Please cover one half of the forearm's drive housing: the side that faces the hull when the forearm hangs. The origin is the elbow axis; x runs toward the wrist, z along the axis.

The drives reach back to x -190, 75 mm to your side, and from z 37 to 183. They stay in place while the cover goes on from the side. The opposite half meets yours in the plane through the elbow axis. At x 152 the slimmer neck cover begins, 98 mm deep and from z 88; its edge reaches 7 mm inside yours.

A 32 mm shaft enters at z 34 and turns with you. It carries a rubber seal, 40 mm across, whose body needs a 3 mm recess there.

Two M4 threads in a plate at z 100 are yours: 62 mm to your side at x -85, and 29 mm at x 62. They are reached from low z.

Rain runs down the arm. Twenty a year.

At this number a double-curved shell with deep screw wells suits powder printing, which needs no tool and no draft. The material is PA12, with a 1.5 mm wall.

The housing runs from z 34 to 187, which leaves 1.5 mm at the low end of the drives and about 2.5 mm at the high end. It is 103 mm deep on this side, reaches back to x -217, and sweeps down to the neck's 49 mm.

Each screw sits at the bottom of a 12 mm post that stands on the plate 66 mm inside. A 4 mm floor there takes the clamping, so the thin outer wall isn't pulled in.

Rain must not find a straight gap. A tongue stands 4 mm beyond the long seam and enters the other half with 0.3 mm of play. It stops 7 mm short of the neck, to leave room for that cover's edge.

Half of the shaft's 35 mm opening lies in this piece, with the seal's recess round it. A 5 mm drain pierces the step toward the neck. The step isn't a low point when the forearm hangs: it still slopes 4 degrees down to the neck, so the drain lets out only the water that crosses it, and the rest runs on into the neck.

CAD program (CadQuery, mm):

```python
"""Inner elbow cover."""

import math
import cadquery as cq

CLEAR = {2: 2.4, 3: 3.4, 4: 4.5, 5: 5.5, 6: 6.6, 8: 9}
COVER_WALL, COVER_CORNER, COVER_EDGE, WELL_FLOOR = 1.5, 28, 3, 4
COVER_GAP, TONGUE, LAP, COVER_DRAIN = 0.3, 4, 7, 5
LINK_SIDES = (-55, 31)
ELBOW_SIDES, ELBOW_HALF_H, ELBOW_BACK, ELBOW_FRONT = (34, 187), 103, -217, 77
NECK_SIDE, NECK_HALF, NECK_STEP, NECK_JOINT = 88, 49, 115, 152
INNER_PLATE = 100
ELBOW_BARREL = 32
ELBOW_SEAL = (ELBOW_BARREL, 4, 4.5, 6)
ELBOW_SEAL_Z = LINK_SIDES[1] + ELBOW_SEAL[3]
ELBOW_COVER_SCREWS = [(-85, -62), (62, -29)]


def rod(d, z0, z1, at=(0, 0)):
    return cq.Workplane("XY", origin=(*at, z0)).circle(d / 2).extrude(z1 - z0)


def block(x0, x1, y0, y1, z0, z1):
    return cq.Workplane("XY", origin=(x0, y0, z0)).box(x1 - x0, y1 - y0, z1 - z0, centered=False)


def rounded_prism(wall):
    """A side outline drawn across the link, with soft edges; with a wall, the room inside it."""
    bend_x, root_r = -40, 3
    run, drop = ELBOW_FRONT - bend_x, ELBOW_HALF_H - NECK_HALF
    bend_r = (run**2 + drop**2) / (2 * drop)
    bend_y = ELBOW_HALF_H - bend_r

    # the small fillet where the bend runs into the neck
    rise = NECK_HALF + root_r - bend_y
    root_x = bend_x + math.sqrt((bend_r + root_r) ** 2 - rise**2)
    ratio = (bend_r - wall) / (bend_r + root_r)
    meet_x, meet_y = bend_x + (root_x - bend_x) * ratio, bend_y + rise * ratio

    h, neck, back = ELBOW_HALF_H - wall, NECK_HALF - wall, ELBOW_BACK + wall
    corner_x, corner_y = ELBOW_BACK + COVER_CORNER, ELBOW_HALF_H - COVER_CORNER
    end = NECK_JOINT + 20
    prism = (
        cq.Workplane("XY", origin=(0, 0, ELBOW_SIDES[0] + wall))
        .moveTo(end, -neck)
        .lineTo(end, neck)
        .lineTo(root_x, neck)
        .tangentArcPoint((meet_x, meet_y), relative=False)
        .tangentArcPoint((bend_x, h), relative=False)
        .lineTo(corner_x, h)
        .tangentArcPoint((back, corner_y), relative=False)
        .lineTo(back, -corner_y)
        .tangentArcPoint((corner_x, -h), relative=False)
        .lineTo(bend_x, -h)
        .tangentArcPoint((meet_x, -meet_y), relative=False)
        .tangentArcPoint((root_x, -neck), relative=False)
        .close()
        .extrude(ELBOW_SIDES[1] - ELBOW_SIDES[0] - 2 * wall)
    )
    if wall < COVER_EDGE:
        prism = prism.faces("<Z or >Z").edges().fillet(COVER_EDGE - wall)
    return prism


def neck_step(wall):
    """The room beside the neck, grown by the wall."""
    z0, z1 = ELBOW_SIDES[0] - 0.5, NECK_SIDE
    shift = wall * (math.hypot(4, z1 - z0) - 4) / (z1 - z0)
    low = (NECK_STEP - 2 - shift, z0 + wall)
    high = (NECK_STEP + 2 - shift, z1 + wall)
    end = 2 * NECK_JOINT
    return (
        cq.Workplane("XZ")
        .polyline([low, high, (end, high[1]), (end, 0), (0, 0), (0, low[1])])
        .close()
        .extrude(2 * ELBOW_HALF_H, both=True)
        .edges(cq.selectors.NearestToPointSelector((low[0], 0, low[1])))
        .fillet(27 - wall)
        .edges(cq.selectors.NearestToPointSelector((high[0], 0, high[1])))
        .fillet(27 + wall)
    )


def forearm_body(wall):
    seal_d = ELBOW_BARREL + 2 * (ELBOW_SEAL[1] + wall)
    return (
        rounded_prism(wall)
        .cut(neck_step(wall))
        .cut(rod(seal_d, ELBOW_SIDES[0], ELBOW_SEAL_Z + wall))  # holds a V-ring's body
    )


# the half at -y, with a tongue that enters the other
x0, x1 = ELBOW_BACK - 5, NECK_JOINT
cover = (
    forearm_body(0)
    .cut(forearm_body(COVER_WALL))
    .intersect(block(x0, x1, -200, 0, -250, 250))
)
room = forearm_body(2 * COVER_WALL)
for wall, y0, y1 in ((1, -TONGUE, 0), (COVER_WALL + COVER_GAP, 0, TONGUE)):
    lining = (
        forearm_body(wall)
        .intersect(block(x0, x1 - LAP, y0, y1, -250, 250))
        .cut(room)
    )
    cover = cover.union(lining)

# wells for M4 screws, from the cover's wall to the plate
wall_z = ELBOW_SIDES[0]
for at in ELBOW_COVER_SCREWS:
    cover = (
        cover.union(rod(12, wall_z + 1, INNER_PLATE, at))
        .cut(rod(8.5, wall_z - 1, INNER_PLATE - WELL_FLOOR, at))
        .cut(rod(CLEAR[4], wall_z, INNER_PLATE, at))
    )

cover = cover.cut(rod(ELBOW_BARREL + 3, ELBOW_SIDES[0], ELBOW_SIDES[0] + 10))

drain = (
    cq.Workplane("YZ", origin=(NECK_STEP - 4, -NECK_HALF / 2, (ELBOW_SIDES[0] + NECK_SIDE) / 2))
    .circle(COVER_DRAIN / 2)
    .extrude(6)
)
result = cover.cut(drain)
```
